Four posts hold the top plate of a racing quadcopter 23 mm above the nuts they stand on, which makes 8,000 posts a year. At the foot an M3 screw projects 4.3 mm from a nut flange 5.6 mm across, and the post is run down on it by hand to lock it; at the head an M3 screw enters 5.8 mm through a 3.4 mm hole in the plate and clamps with 830 N. The front pair stands 20.5 mm between centres with a 14 mm wide camera between them, the craft flies over damp grass, and every gram counts.

A 5 mm diameter leaves 15.5 mm between the front posts, enough for the camera. In aluminium 7075-T6 a post weighs about 0.85 g; steel would bring it to 2.4 g, or 6 g more on each craft.

The head clamps on the ring between the 3.4 mm hole and the post's 0.2 mm chamfer: 830 N on 7.5 mm² is 110 MPa, well within this alloy. A 2.5 mm bore runs right through and is tapped M3 for 8 mm from each end, deeper than either screw reaches, so neither bottoms.

Fingers have to turn the post, so it has a diamond knurl 0.1 mm deep between plain lands of 0.8 mm. It is knurled while the bar is still solid, then drilled, tapped and parted off; the other end is finished in a collet. Black anodising protects it from damp.

The part in FreeCAD (millimetres):

```python
"""Standoff. Diamond knurled between two plain lands, and tapped M3 from both ends."""

import FreeCAD as App
import Part
from FreeCAD import Vector

M3, M3_PITCH = 3, 0.5
THREAD_MOUTH_D = 3.3
POST_D, POST_L, POST_CHAMFER = 5, 23, 0.2
KNURL_LAND = 0.8  # left plain at each end
KNURL_TEETH, KNURL_LEAD, KNURL_DEPTH = 18, 96, 0.1  # long diamonds
POST_THREAD_L = 8  # each end
POST_BORE_D = M3 - M3_PITCH  # tap drill, right through
OVER = App.Rotation(Vector(1, 0, 0), 180)


def knurl_groove(lefthand):
    """One V-groove of the standoff's knurl, from z = 0 upward."""
    helix = Part.makeHelix(KNURL_LEAD, POST_L - 2 * KNURL_LAND, POST_D / 2, 0, lefthand)
    x, r = POST_D / 2 + KNURL_DEPTH, 2 * KNURL_DEPTH
    profile = Part.makePolygon([
        Vector(x + r, 0, 0),
        Vector(x, r, 0),
        Vector(x - r, 0, 0),
        Vector(x, -r, 0),
        Vector(x + r, 0, 0),
    ])
    return Part.Wire(helix).makePipeShell([profile], True, True)


post = Part.makeCylinder(POST_D / 2, POST_L)
post = post.makeChamfer(POST_CHAMFER, [e for e in post.Edges if isinstance(e.Curve, Part.Circle)])
post = post.cut(Part.makeCylinder(POST_BORE_D / 2, POST_L))

thread = Part.makeCylinder(M3 / 2, POST_THREAD_L)
mouth = Part.makeCone(THREAD_MOUTH_D / 2, 0, THREAD_MOUTH_D / 2)
top = App.Placement(Vector(0, 0, POST_L), OVER).toMatrix()
for tool in (thread, mouth):
    post = post.cut(tool).cut(tool.transformed(top))

for lefthand, side in ((False, 1), (True, -1)):
    groove = knurl_groove(lefthand).translated(Vector(0, 0, KNURL_LAND))
    post = post.cut([
        groove.rotated(Vector(0, 0, 0), Vector(0, 0, 1), side * 90 / KNURL_TEETH + i * 360 / KNURL_TEETH)
        for i in range(KNURL_TEETH)
    ])

result = post.removeSplitter()
Part.show(result)
```
